Design the left third of the back wall of an extraction hood, which catches glaze mist behind a spraying machine. Taking the left side wall's inner face as datum, the panel butts against that wall, and the middle panel of the back begins 594 mm to the right, lies behind this one and needs a 15 mm lap. It reaches from 108 mm above the floor to the underside of the roof at 2,079 mm, and is joined to the side wall, the roof and the middle panel. The load is the fan's suction, some tens of pascals. Inside, it is wet with glaze and is wiped and rinsed by hand. One goes into each of 20 hoods a year.

Suction on a wall this size asks for stiffness more than strength. The side wall holds the outer edge and the roof holds the top, but the long inner edge is free until the middle panel is on. That edge gets a 25 mm flange folded into the hood. The flat beside it takes the 15 mm lap for stitch welds.

Sheet of 0.8 mm is enough with the flange, and the panel weighs about 8 kg, so one person can place it. The flat blank is about 633 × 1,971 mm and comes out of a standard 1,000 × 2,000 mm sheet.

The blank is laser cut from 304 and folded once, at an inside radius of 0.8 mm. The cut edges of its outline are broken by 0.2 mm for the hands that wipe it. Four slots of 22 × 12 mm stand in a column near the outer edge. The hand that wipes the wall runs over them too and would meet sharp laser-cut edges, so these are broken by the same 0.2 mm, on both faces. The panel is painted after welding.

The model, in build123d:

```python
"""Left hood back.

The origin is the middle of the panel's outside face, 304.6 from the side wall's inner face and 1093.6 above the floor;
x runs to the right, away from that wall, y up, and z into the hood.
"""

import math
from build123d import *

RIGHT, BACK, UP = Vector(1, 0, 0), Vector(0, 1, 0), Vector(0, 0, 1)
LEFT = -RIGHT
FRONT = -BACK
CUT = Mode.SUBTRACT
EDGE_BREAK = 0.2
CASTOR_H = 96
PAD_T = 12
SILL_Z = CASTOR_H + PAD_T
HOOD_W = 1950
HOOD_T = 0.8
HOOD_TOP = 2080
HOOD_FLANGE = 25
HOOD_STEPS = ((640, 30), (820, 20))
HOOD_INSET = sum(step for _, step in HOOD_STEPS)
BACK_W = HOOD_W - HOOD_INSET - 2 * HOOD_T
BACK_MIDDLE_W = 680
WING_W = (BACK_W - BACK_MIDDLE_W) / 2
BAFFLE_Z = 1040
EDGE_SLOT, EDGE_SLOT_PITCH, EDGE_SLOT_INSET = (22, 12), 70, 55


def block(xs, ys, zs, mode=Mode.ADD):
    with Locations((sum(xs) / 2, sum(ys) / 2, sum(zs) / 2)):
        Box(xs[1] - xs[0], ys[1] - ys[0], zs[1] - zs[0], mode=mode)


def folded_pan(length, width, t, height, sides=(RIGHT, BACK, LEFT, FRONT)):
    """Sheet on z = 0 with flanges folded up at an inside radius of one thickness; sizes are outside."""
    def edge(side, size):
        return size / 2 - 2 * t * (side in sides)
    xs, ys = (-edge(LEFT, length), edge(RIGHT, length)), (-edge(FRONT, width), edge(BACK, width))
    block(xs, ys, (0, t))
    for side in sides:
        root = Vector(xs[side.X > 0], sum(ys) / 2, 0) if side.X else Vector(sum(xs) / 2, ys[side.Y > 0], 0)
        span = ys[1] - ys[0] if side.X else xs[1] - xs[0]
        with BuildSketch(Plane(root, x_dir=side, z_dir=side.cross(UP))) as section:
            with Locations((0, 2 * t)):
                Circle(2 * t)
                Circle(t, mode=CUT)
                Rectangle(2 * t, 2 * t, align=(Align.MIN, Align.MAX), mode=Mode.INTERSECT)
            with Locations((t, 2 * t)):
                Rectangle(t, height - 2 * t, align=(Align.MIN, Align.MIN))
        extrude(section.sketch, span / 2, both=True)


HOOD_H = HOOD_TOP - HOOD_T - SILL_Z
HOOD_MID_Z = SILL_Z + HOOD_H / 2


def edge_slots(x, middle, count):
    with BuildSketch() as slots:
        with Locations((x, middle)), GridLocations(0, EDGE_SLOT_PITCH, 1, count):
            SlotOverall(*EDGE_SLOT)
    extrude(slots.sketch, HOOD_T, mode=CUT)


def back_wing(side):
    with BuildPart() as wall:
        folded_pan(WING_W, HOOD_H, HOOD_T, HOOD_FLANGE, (LEFT * side,))
        edge_slots(side * (WING_W / 2 - EDGE_SLOT_INSET), BAFFLE_Z + 7 * EDGE_SLOT_PITCH - HOOD_MID_Z, 4)
    return wall.part


blank = back_wing(-1)
t = HOOD_T
rim_only = False
openings = True  # the hand that wipes the wall runs over the slots

with BuildPart() as sheet:
    add(blank)
    cut = ShapeList(face for face in sheet.faces() if face.area < t * face.outer_wire().length / 2 and any(math.isclose(edge.length, t) for edge in face.edges()))
    outline = {edge for skin in sheet.faces() - cut for edge in (skin if openings else skin.outer_wire()).edges()}
    chamfer([edge for face in (cut.group_by(Axis.Z)[-1] if rim_only else cut) for edge in face.edges() if edge in outline], EDGE_BREAK)

result = sheet.part
```
